This is the back half of a small contactor's case; it carries the magnet and coil, and fixes the product to a cabinet. With x and y from the rail's centre and z from the back, it fits 35 x 7.5 mm rail (lips 1 mm thick) or M4 screws, 35 mm across and 50 to 60 mm high. A latch, 9 mm wide and 11.6 over its runners, with a pull loop 23 mm wide at x 9, slides 2.4 mm at x 5 and stops on a 2 x 10 mm pin at y -29.5. The core, 45 x 15 mm, stands at z 7.5 on two rubber discs, 5 x 2.5 mm, at y ±12; the coil over it is 34.8 x 29.8 mm, and in front of z 30.5 it has arms out to y ±23.5 and a frame, 23.8 mm wide, from y -25.2 to 35. Its terminals, 1.21 mm thick, have their front at z 38.8. M3 coil screws at (±15.9, 29.2) and (15.9, -29.2) reach back to z 32.2. The front half seats at z 39, with 2.9 mm tapping screws at (5.3, 29.2) and (-5.3, -29.2) that reach back to z 28.3. Tipping loads the upper rail lip with 95 N. It needs V-0 insulation; 200,000 a year.

The base has to insulate, hold screws and grip a rail, so it is injection moulded in PA6-GF30 V0, with walls mostly 1.7 mm thick, down to 0.9 mm at the front edge of the sides beside the coil, and slides on all four sides.

The rail recess is 35.3 mm wide, with a 1.2 mm slot for the lip and a fixed hook that reaches 1.65 mm. The wall behind the hook is also about 1.65 mm thick; 95 N at the hook's tip bends it to under 20 N/mm².

The two wells squeeze the rubber discs from 2.5 to 1.9 mm and leave the core 1 mm above the floor, free to give at each blow.

Above the feet the body narrows to a 25 mm tower, which leaves the corners open for a tilted screwdriver to reach the panel screws at x ±17.5. The coil screws end in blind holes, with 1.5 mm of plastic between them and these open corners. The tapping screws get 2.5 mm pilots, 11.7 mm deep.

The model, in CadQuery:

```python
"""Base."""

import cadquery as cq

DRAFT, PLAY, WALL, THIN = 0.5, 0.2, 1.7, 1.2
WIDTH = 45
TOP = 35
BOTTOM = 34
PITCH, BOTH = 10.6, (1, -1)
POLES = [(k - 1.5) * PITCH for k in range(4)]
SHEET = 1.21
RAIL_W, RAIL_Z, RAIL_SLOT, RAIL_GRIP = 35.3, 4.5, 1.2, 1.65
FOOT_W, FOOT_T, FLOOR, FOOT_Y = 43.4, 6.2, 6.5, 13.8
FIX_D, FIX_X, FIX_NEAR, FIX_MID, FIX_FAR = 4.5, 17.5, 22.5, 27.5, 30
LATCH_X = 5
LATCH_W = 9
RUNNER_W = 11.6
LIP_Z = 1.7
LOOP_X = 9
LOOP_W = 23
GUIDE_END = 27
FOOT_POCKETS = [(-3.2, 26.3, 33.5, 14), (-8, -25.8, 11, 13), (-FIX_X, -21.5, FIX_D, 4)]  # x, y, width, height
STOP_D, STOP_L, STOP_Y, STOP_Z = 2, 10, -29.5, 0.2
STACK = 15
CORE_L = 45
YOKE = 5.5
END_LEG = 6.5
CORE_Z = 7.5
CUSHION_D, CUSHION_T, CUSHIONS = 5, 2.5, [(0, 12), (0, -12)]
WELL_Z = CORE_Z - CUSHION_T + 0.6  # the cushions are squeezed by a quarter
RIVET_Y = (CORE_L - END_LEG) / 2
BODY_W, BODY_Y, WAIST_W, TOWER_W = 41, 18.3, 38.2, 25
POUCH_H, POUCH_Z, DECK, SEAM = 21, 12.5, 30.5, 39
VENT_W, VENT_H, VENT_Z = 4.4, 3, (5.5, 14.5)
NICHE_W, NICHE_DEEP, NICHE_Z, FLUTE_D, FLUTE_Y = 8.5, 2, 23, 9.6, 38
SHELF, BARRIER_Z = SEAM - PLAY - SHEET, 42
END_Y, BOSS_D, PILOT_D, PILOT_Z = 29.2, 7, 2.5, 27.3
CASE_SCREWS = [(POLES[2], END_Y), (POLES[1], -END_Y)]
PILLAR_W, PILLAR_H, PILLARS = 11, 8.4, [(6.7, 29.8), (-6.7, -29.2)]
COIL_SCREWS = [(POLES[0], END_Y), (POLES[3], END_Y), (POLES[3], -END_Y)]
BORE_W, BUILD, WRAP_T, DECK_T = STACK + 1.2, 7.9, 0.3, 1.5
TUBE_W = BORE_W + 1.8
FLANGE_W = TUBE_W + 2 * (BUILD + WRAP_T + PLAY)
FLAG_W = 23.8
PAD_L = 6
EAR_TOP = 36.5
ROOM_Y = 23.8
LEDGE_Y = 25.5
LUG_W = 21
COIL_THREAD = 3
SKIRT_W = 7.9
MIDDLE = [(0, 0)]


def drafted(w, h, length, r=0, taper=DRAFT):
    """A prism along z that narrows away from its foot; round if h is None."""
    if h is None:
        profile = cq.Sketch().circle(w / 2)
    else:
        profile = cq.Sketch().rect(w, h)
        if r:
            profile = profile.vertices().fillet(r)
    return cq.Workplane("XY").placeSketch(profile).extrude(length, taper=taper)


def boss(spots, w, h, z0, z1, r=0, taper=DRAFT):
    """A boss or pocket of w x h at each spot, drafted from z0 to z1."""
    prism = drafted(w, h, abs(z1 - z0), r, taper)
    if z1 < z0:
        prism = prism.rotate((0, 0, 0), (1, 0, 0), 180)
    solid = prism.val()
    return (
        cq.Workplane("XY", origin=(0, 0, z0))
        .pushPoints(spots)
        .eachpoint(lambda loc: solid.moved(loc), True)
    )


def bay(xs, w, z0, z1, y, end, r=0, taper=DRAFT):
    """A recess, w wide from z0 to z1, at each x: it runs in from the end as far as y."""
    prism = drafted(w, z1 - z0, EAR_TOP - y, taper=taper)
    if r:
        prism = prism.faces(">Z").edges("|Y").fillet(r)
    solid = prism.val()
    return cq.Workplane("XY").newObject(
        [solid.moved(cq.Location((x, end * EAR_TOP, (z0 + z1) / 2), (1, 0, 0), 90 * end)) for x in xs]
    )


def base_recesses(end):
    """The corners stay open for the panel screws, under the shelves of the coil terminals; two vents lie on top."""
    recesses = bay([s * TOWER_W for s in BOTH], TOWER_W, FOOT_T, DECK - DECK_T, BODY_Y, end, r=4)
    if end > 0:
        for z in VENT_Z:
            recesses = recesses.add(bay([0], VENT_W, z - VENT_H / 2, z + VENT_H / 2, TOP - 3, end))
    else:
        recesses = recesses.add(bay([-TOWER_W], TOWER_W, DECK - 3, SEAM, LEDGE_Y, end, r=3))
    return recesses


rail_y, inside = RAIL_W / 2, TOWER_W - 2 * WALL

# Waist with a pouch on each side, and at each end a foot and a tower
base = (
    boss(MIDDLE, WAIST_W, 2 * BODY_Y - 2, FLOOR, RAIL_Z)
    .union(boss(MIDDLE, WAIST_W, 2 * BODY_Y - 2, FLOOR, BARRIER_Z))
    .union(boss(MIDDLE, WIDTH, POUCH_H, POUCH_Z, DECK))
    .union(boss(MIDDLE, WAIST_W + 0.6, POUCH_H, POUCH_Z, RAIL_Z))
)
for s, end in zip(BOTH, (TOP, BOTTOM)):
    spot = [(0, s * (end + FOOT_Y) / 2)]
    base = (
        base.union(boss(spot, FOOT_W, end - FOOT_Y, FLOOR, 0, r=3))
        .union(boss([(0, s * (FOOT_Y + 3))], FOOT_W, 6, FLOOR, 0))
        .union(boss(spot, BODY_W, end - FOOT_Y, FLOOR, SHELF))
        .cut(base_recesses(s))
    )

# Barriers rise behind the housing's notches, and a lip covers the end of each coil terminal
lips = [(x, y / END_Y * (END_Y + (PAD_L + THIN) / 2 + PLAY)) for x, y in COIL_SCREWS]
base = base.union(
    boss([(0, s * (FOOT_Y + ROOM_Y) / 2) for s in BOTH], WAIST_W, ROOM_Y - FOOT_Y - 1, SHELF, BARRIER_Z)
).union(boss(lips, SKIRT_W, THIN, SHELF, SHELF + SHEET))

# Flutes let a tilted screwdriver pass the upper shelves
base = base.cut(boss([(s * FIX_X, FLUTE_Y) for s in BOTH], FLUTE_D, None, SEAM, DECK - 2))

# Rooms for magnet and coil, wells for the cushions
base = (
    base.cut(boss([(0, (TOP - BOTTOM) / 2)], inside, TOP + BOTTOM - 2 * WALL, SEAM, FLOOR, r=1))
    .cut(boss(MIDDLE, FLANGE_W + 1, 2 * (BODY_Y - WALL), BARRIER_Z, FLOOR, r=2))
    .cut(boss(MIDDLE, WIDTH - 2 * WALL, POUCH_H - 2 * WALL, BARRIER_Z, POUCH_Z + WALL))
    .cut(boss(MIDDLE, FLANGE_W + 1, 2 * ROOM_Y, BARRIER_Z, DECK - PLAY))
    .cut(boss([(0, (EAR_TOP - LEDGE_Y) / 2)], FLAG_W + 3 * PLAY, EAR_TOP + LEDGE_Y, SEAM, DECK - PLAY))
    .union(boss([(0, s * RIVET_Y) for s in BOTH], STACK + 3, END_LEG + 3, FLOOR, FLOOR + YOKE))
    .cut(boss(MIDDLE, STACK + 2 * PLAY, CORE_L + 2 * PLAY, FLOOR + YOKE, FLOOR))
    .cut(boss(CUSHIONS, CUSHION_D + 3 * PLAY, None, FLOOR, WELL_Z))
)

# Screw bosses, and the niche in the lower end, whose back wall runs into the pillar
base = (
    base.union(boss(PILLARS, PILLAR_W, PILLAR_H, FLOOR, PILOT_Z + THIN, r=1))
    .union(boss(CASE_SCREWS, BOSS_D, BOSS_D, PILOT_Z, SEAM, r=1))
    .union(boss([(POLES[2] - 1, 2.2 - BOTTOM)], NICHE_W + 6, 3, FLOOR, SEAM))
    .union(boss([(0, 1 - BOTTOM)], LUG_W, THIN, SHELF, SEAM))
    .cut(boss([(POLES[2], -BOTTOM)], NICHE_W, 2 * NICHE_DEEP, SEAM, NICHE_Z))
    .cut(boss(CASE_SCREWS, PILOT_D, None, SEAM, PILOT_Z, taper=0))
    .cut(boss(PILLARS, PILLAR_W - 2 * WALL, PILLAR_H - 2 * WALL, RAIL_Z, PILOT_Z - WALL, r=1))
    .cut(boss(COIL_SCREWS, COIL_THREAD + SHEET + 3 * PLAY, None, SHELF, DECK))
)

# Two diagonal slots and a hole for M4 panel screws
for x, y0, y1 in (FIX_X, FIX_NEAR, FIX_FAR), (-FIX_X, -FIX_FAR, -FIX_MID):
    slot = (
        cq.Workplane("XY")
        .center(x, (y0 + y1) / 2)
        .slot2D(y1 - y0 + FIX_D + 0.1, FIX_D + 0.1, 90)
        .extrude(FLOOR, taper=DRAFT)
    )
    base = base.cut(slot)
base = base.cut(boss([(FIX_X, -FIX_NEAR)], FIX_D + 0.1, None, 0, FLOOR))

# Cored feet and the channel of the latch
for x, y, w, h in FOOT_POCKETS:
    base = base.cut(boss([(x, y)], w, h, 0, RAIL_Z, r=1))
base = (
    base.cut(boss([(LOOP_X + 2, -GUIDE_END - 5)], LOOP_W + 5, 10, 0, RAIL_Z))
    .cut(boss([(LATCH_X, -FIX_NEAR)], LATCH_W + 2 * PLAY, 12, 0, RAIL_Z))
    .cut(bay([LATCH_X], RUNNER_W + 2 * PLAY, LIP_Z, RAIL_Z, FOOT_Y, -1, taper=0))
    .union(boss([(LATCH_X, STOP_Y)], STOP_D + 2 * WALL, None, FLOOR, STOP_Z + STOP_L + THIN))
    .cut(boss([(LATCH_X, STOP_Y)], STOP_D, None, 0, STOP_Z + STOP_L, taper=0))
)

# Recess for the IEC 60715 rail, with the fixed hook above
hook_y, hook_z = rail_y - RAIL_GRIP, RAIL_Z - RAIL_SLOT
rail = (
    cq.Workplane("YZ")
    .polyline(
        [
            (-rail_y - 0.05, 0),
            (hook_y + 1, 0),
            (hook_y, hook_z - 1),
            (hook_y, hook_z),
            (rail_y, hook_z),
            (rail_y, RAIL_Z),
            (-rail_y, RAIL_Z),
        ]
    )
    .close()
    .extrude(WIDTH, both=True)
)
result = base.cut(rail)
```
